A press's round ram is kept from turning by a guide rod beside it. Design the piece that ties the two together.

The axes are parallel, 57 mm apart. The ram ends in a shoulder, 18.8 mm in diameter with flats 16 mm apart. Below it is a 14 mm spigot, 6 mm long, with two flats 12 mm apart that lie parallel to the line between the axes. A tool holder, 26 mm in diameter, screws on from below and clamps your part against the shoulder with about 12.5 kN.

The guide rod, 11.9 mm in diameter, stands on the same upper face and is tapped M6 at its foot. Its screw comes from below.

It all moves at 300 mm/s just above the operator's work, among chips and a little oil. 300 a year.

Both rods meet one flat face, so a flat plate will do: S235, laser cut, drilled for the M6 screw and zinc plated.

The thickness follows from the clamp. The spigot is 6 mm long, so a 6.35 mm plate stands 0.35 mm beyond it, and the holder presses on the plate, not on the spigot's end. The ram's shoulder bears on about 110 mm², which makes 113 MPa, half of the steel's yield.

The hole copies the spigot with 0.2 mm of play, 14.2 mm across and 12.2 mm between flats. The clamp holds the angle, and the flats back it up.

Around the ram the plate is 26 mm wide, like the holder. At the guide it is 18 mm, which supports the rod's whole foot with 3 mm to spare. Straight tangents join the two ends and leave no corners near the hands.

The model, in build123d:

```python
"""Link."""

import math
from build123d import *

M3 = 3
M4 = 4
M5 = 5
M6 = 6
M8 = 8
CLEARANCE = {M3: 3.4, M4: 4.5, M5: 5.5, M6: 6.6, M8: 9}
GUIDE_X = 57
KEY_D = 14
KEY_FLATS = 12
KEY_PLAY = 0.2
LINK_T, LINK_BOSS_D, LINK_END_D = 6.35, 26, 18

lean = math.asin((LINK_BOSS_D - LINK_END_D) / 2 / GUIDE_X)
flank = [(x + d / 2 * math.sin(lean), d / 2 * math.cos(lean)) for x, d in ((0, LINK_BOSS_D), (GUIDE_X, LINK_END_D))]
with BuildPart() as link:
    with BuildSketch():
        Circle(LINK_BOSS_D / 2)
        with Locations((GUIDE_X, 0)):
            Circle(LINK_END_D / 2)
        Polygon(*[(x, -y) for x, y in flank], *reversed(flank), align=None)
    extrude(amount=LINK_T)
    with BuildSketch():  # keyed to the ram
        Circle((KEY_D + KEY_PLAY) / 2)
        Rectangle(LINK_BOSS_D, KEY_FLATS + KEY_PLAY, mode=Mode.INTERSECT)
    extrude(amount=LINK_T, mode=Mode.SUBTRACT)
    with Locations((GUIDE_X, 0)):
        Hole(CLEARANCE[M6] / 2)

result = link.part
```
